- Four camera leads, each 1.2 mm thick, come out of a gimbal motor's hollow shaft and must run flat along a metal arm until they are past the moving camera.
- Datum: the arm's face, z = 0, at the shaft's axis; the leads go toward +x.
- The shaft's mouth is 8 mm across.
- Screw heads, 4.7 mm across, stand on the arm at (±7.1, ±7.1).
- Up to x 10, the camera sweeps a radius of 38.6 mm about an axis parallel to x, 44 mm above the face.
- Beyond x 10, a motor of 17 mm radius lies on that same axis.
- Two M2.5 screws come up through the arm at (19.5, ±8). The leads then rise toward a hole in the arm's upright leg at x 30.5.
- Loads: only the leads' own spring.
- 150 a year.

The camera leaves 5.4 mm over the arm. Leads in two layers would still fit, but the guide would then be 4.0 mm high and clear the camera by only 1.4, so they lie side by side, not in a bundle. The channel is 5.4 mm wide and 1.6 high, which takes four of 1.2 mm in one layer. A 1.2 mm roof brings the strip to 2.8 mm, 2.6 below the camera's sweep.

The strip is 8.6 mm wide, because the screw heads stand 4.7 mm from the middle on each side. It covers the shaft's mouth and closes behind it.

Threads need more height than the strip has. So the fastening sits past the camera, at x 19.5, in a cross bar 5.5 mm high with two 3.5 mm holes for heat-set inserts. There the roof curves upward on a 3.9 mm radius, so the leads turn toward their hole without an edge to rub on.

It is sintered from PA12: small, hollow underneath, and too few for a mould.

The part in CadQuery (millimetres):

```python
"""Lead guide. It lies on the roll arm, about the roll axis, and keeps the leads from the hollow shaft under its roof until they are past the camera."""

import cadquery as cq

INSERT = {2.5: (3.5, 4), 3: (4, 4)}  # heat-set inserts: across, long
GM_MOUTH = 8  # the hollow shaft is countersunk where the leads bend out of it
GUIDE_W, GUIDE_BACK, GUIDE_ROOF, GUIDE_WAY, GUIDE_FLARE = 8.6, 7.5, 1.2, (5.4, 1.6), 17  # it holds four leads flat on the roll arm
GUIDE_SCREWS, GUIDE_BOSS = [(19.5, 8), (19.5, -8)], (7, 5.5)  # beside the roll motor, and beyond the camera's side

(x, y), (wide, high), (boss, top) = GUIDE_SCREWS[0], GUIDE_WAY, GUIDE_BOSS

roof = (
    cq.Workplane("XY")
    .box(GUIDE_BACK + x, GUIDE_W, high + GUIDE_ROOF, centered=(False, True, False))
    .edges("|Z")
    .fillet(2)
    .translate((-GUIDE_BACK, 0, 0))
)
bosses = cq.Workplane("XY").center(x, 0).slot2D(2 * y + boss, boss, 90).extrude(top)
way = (  # the way for the leads curves up at its end
    cq.Workplane("XZ")
    .moveTo(-GM_MOUTH / 2, 0)
    .lineTo(-GM_MOUTH / 2, high)
    .lineTo(GUIDE_FLARE, high)
    .tangentArcPoint((GUIDE_FLARE + top - high, top), relative=False)
    .lineTo(x + boss, top)
    .lineTo(x + boss, 0)
    .close()
    .extrude(wide / 2, both=True)
)
screws = cq.Workplane("XY").pushPoints(GUIDE_SCREWS).circle(INSERT[2.5][0] / 2).extrude(top)

result = roof.union(bosses).cut(way).cut(screws)
```
